This is the shelf for the wheel driver at the back of a delivery robot. Measure from the robot's vertical axis, with y negative toward the tail. Four posts with M6 threads hold it from below at x ±30, y -104 and -195. The driver weighs 0.43 kg and stands on four press-in standoffs, which need 4.2 mm holes at x ±69, y -114 and -192. The charging carrier hangs from the underside by two M4 screws that come up from below at x ±42, y -220; the dock pushes on it with 40 N, 21 mm below the shelf.

Everything must stay within 240 mm of the axis, to keep clear of the outer skin, and behind y -90, where the battery ends. It's damp down there at times. 200 a year.

All the interfaces lie in one plane, so a flat plate is enough: 5052 sheet, laser-cut, with the standoff holes reamed and the outline free of bends. 5052 stands the damp bare.

The plate is 156 x 134 mm, from y -94 to -228. That puts 9 mm of metal outside the standoffs' centres and 8 mm behind the carrier's screws. Square corners would reach 241 mm from the axis, just over the limit; with a radius of 8 they stay at 239.

The thickness is 4 mm because the carrier's M4 screws thread straight into the plate. That gives 4/0.7, nearly six turns, and saves two nuts. The dock's 40 N at a lever of about 23 mm is under 1 N m, which the plate carries easily between posts 91 mm apart. The post holes are 6.6 mm, so the plate finds its place on all four threads.

The model, in CadQuery:

```python
"""Tail plate. The shelf of the wheel driver; the charging contacts hang under it."""

import cadquery as cq

STANDOFF_D = 4.2
BOARD_EDGE = 6
CONTROL_BOARD = (150, 90)
DRIVER_AT = (0, -153)
TAIL_PLATE_T = 4
TAIL_PLATE_W = 156
TAIL_PLATE_Y = (-228, -94)
CARRIER_FEET = [(-42, -220), (42, -220)]
CLEAR = {3: 3.4, 4: 4.5, 5: 5.5, 6: 6.6}


def grid(apart, centre=(0, 0)):
    """The corners of a rectangle; two points if one side is 0."""
    return list(dict.fromkeys((centre[0] + i * apart[0] / 2, centre[1] + j * apart[1] / 2) for i in (1, -1) for j in (1, -1)))


def both_sides(*points):
    return [(s * x, y) for s in (1, -1) for x, y in points]


def board_holes(size, centre=(0, 0)):
    return grid([v - 2 * BOARD_EDGE for v in size], centre)


SHELF_POSTS = both_sides((30, -104), (30, -195))


def holes(points, d):
    return cq.Workplane("XY").pushPoints(points).circle(d / 2).extrude(TAIL_PLATE_T)


plate = (
    cq.Workplane("XY")
    .center(0, sum(TAIL_PLATE_Y) / 2)
    .rect(TAIL_PLATE_W, TAIL_PLATE_Y[1] - TAIL_PLATE_Y[0])
    .extrude(TAIL_PLATE_T)
    .edges("|Z")
    .fillet(8)
    .cut(holes(SHELF_POSTS, CLEAR[6]))
    .cut(holes(board_holes(CONTROL_BOARD, DRIVER_AT), STANDOFF_D))
    .cut(holes(CARRIER_FEET, 4))
)

result = plate
```
